An operator sets the magnets' height on a hull crawler with a socket and ratchet. This piece takes the ratchet's turn through a plate to a gear below it.

Take the plate's underside as zero, up positive. The plate is 12 thick with a plain 16 bore, in which the piece turns. Below the plate, between −8.2 and −0.2, it drives a stainless 316 idler of 20 teeth, module 1.5, pressure angle 20 degrees, at 36 centre distance. Above the plate there is about 90 of clear height for the piece, socket and ratchet together, but the ratchet's handle comes in under the edge of a cover, 56 above the plate. It must not drop out or lift.

Expect 7 N·m by hand, about five turns at a time, a few times a week, in salt water with no grease to rely on. We need 200 a year.

The centre distance fixes the gear: 2 × 36 / 1.5 − 20 = 28 teeth, 8 mm wide. At 7 N·m the tooth force is 7 / 0.021 = 333 N, and bending at the root comes to roughly 80 MPa. Stainless 316 would take that and live in salt water without a coating that the teeth would wear off.

It would not suit the idler, though, which is 316 too: the teeth would press on each other with about 700 MPa, and without grease 316 galls on 316. So the piece is made of nickel-aluminium bronze CuAl10Ni5Fe4, which runs dry on stainless, bears the 80 MPa and also lives in salt water. Bronze is less stiff, so the teeth press with about 630 MPa. That is too much for a gear that runs all day, but this one makes only some 800 turns a year.

Gear and stem are one piece, so no joint has to carry torque. It is turned from bar, the hexagon is milled while it still stands on the bar, and the teeth are hobbed last.

The stem is 15.92 mm, a running fit in the plate. The gear's face stops it from lifting, and a circlip in a 1.3 mm groove just above the plate stops it from dropping. The hexagon is 13 mm across flats, a common socket size that fits within the stem, and 10 mm long. It ends 25 mm above zero and leaves the height to the ratchet: 43 mm up to the cover's edge, enough for a short socket and a 1/4-inch ratchet.

The model, in build123d:

```python
"""Jack pinion, of nickel-aluminium bronze CuAl10Ni5Fe4, which runs dry on the stainless idler."""

from functools import cache
from math import acos, cos, degrees, pi, radians, sin, tan
from build123d import *

SIDES = (1, -1)  # left, right
RUN = 0.08
BASE_Z = 77
BASE_T = 12
JACK_D = 16
JACK_HEX = 13
END_PLAY = 0.2
MODULE = 1.5
BACKLASH = 0.08
PINION_TEETH = 28
TOOTH_W = 8
PINION_TOP = 102
PINION_HEX_L = 10
BASE_TOP, GEAR_Z = BASE_Z + BASE_T, BASE_Z - END_PLAY - TOOTH_W
Z = Vector(0, 0, 1)


def polar(radius, angle):
    return radius * cos(radians(angle)), radius * sin(radians(angle))


def half_section(*corners):
    """The sketch of a turned piece from its corners: (diameter, z) or (diameter, z, chamfer)."""
    at, points = [Vector(c[0] / 2, c[1]) for c in corners], []
    for k, corner in enumerate(corners):
        neighbours = (at[k - 1], at[(k + 1) % len(at)])
        points += [at[k] + (n - at[k]).normalized() * corner[2] for n in neighbours] if len(corner) > 2 else [at[k]]
    with BuildSketch(Plane.XZ) as sketch:
        with BuildLine():
            Polyline(*points, close=True)
        make_face()
    return sketch.sketch


def gear_face(teeth):
    """The sketch of a spur gear with involute teeth of 20 degrees; one tooth lies on +x."""
    pitch, involute = MODULE * teeth / 2, lambda angle: tan(angle) - angle
    base, tip, root = pitch * cos(radians(20)), pitch + MODULE, pitch - 1.25 * MODULE
    half = lambda r: degrees((pi * MODULE / 2 - BACKLASH) / (2 * pitch) + involute(radians(20)) - involute(acos(min(1, base / r))))
    with BuildSketch() as tooth:
        with BuildLine():
            for way in SIDES:
                flank = [polar(r, way * half(r)) for r in (max(base, root), pitch, tip)]
                ThreePointArc(*flank)
                Polyline((root - 1, 0), polar(root - 0.5, way * half(root)), flank[0])
            CenterArc((0, 0), tip, -half(tip), 2 * half(tip))
        make_face()
    with BuildSketch() as gear:
        Circle(root)
        with PolarLocations(0, teeth):
            add(tooth.sketch)
    return gear.sketch


def hexagon(start, length):
    """Mills six flats on a shank."""
    with BuildSketch(Plane.XY.offset(start)) as flats:
        Circle(JACK_D)
        RegularPolygon(JACK_HEX / 2, 6, major_radius=False, mode=Mode.SUBTRACT)
    extrude(flats.sketch, amount=length, mode=Mode.SUBTRACT)


def stemmed_gear(teeth, top):
    """A gear under the base plate, whose stem runs in it. Groove: DIN 471 circlip 16."""
    shank = JACK_D - RUN
    extrude(Plane.XY.offset(GEAR_Z) * gear_face(teeth), amount=TOOTH_W, dir=Z)
    revolve(half_section((0, GEAR_Z), (shank, GEAR_Z), (shank, BASE_TOP), (15.2, BASE_TOP), (15.2, BASE_TOP + 1.3), (shank, BASE_TOP + 1.3), (shank, top, 0.8), (0, top)), Axis.Z)


@cache
def make_jack_pinion():
    """Drawn with the plate's underside at z = 77; the hexagon on top takes the socket"""
    with BuildPart() as pinion:
        stemmed_gear(PINION_TEETH, PINION_TOP)
        hexagon(PINION_TOP - PINION_HEX_L, PINION_HEX_L)
    return pinion.part


result = make_jack_pinion()
```
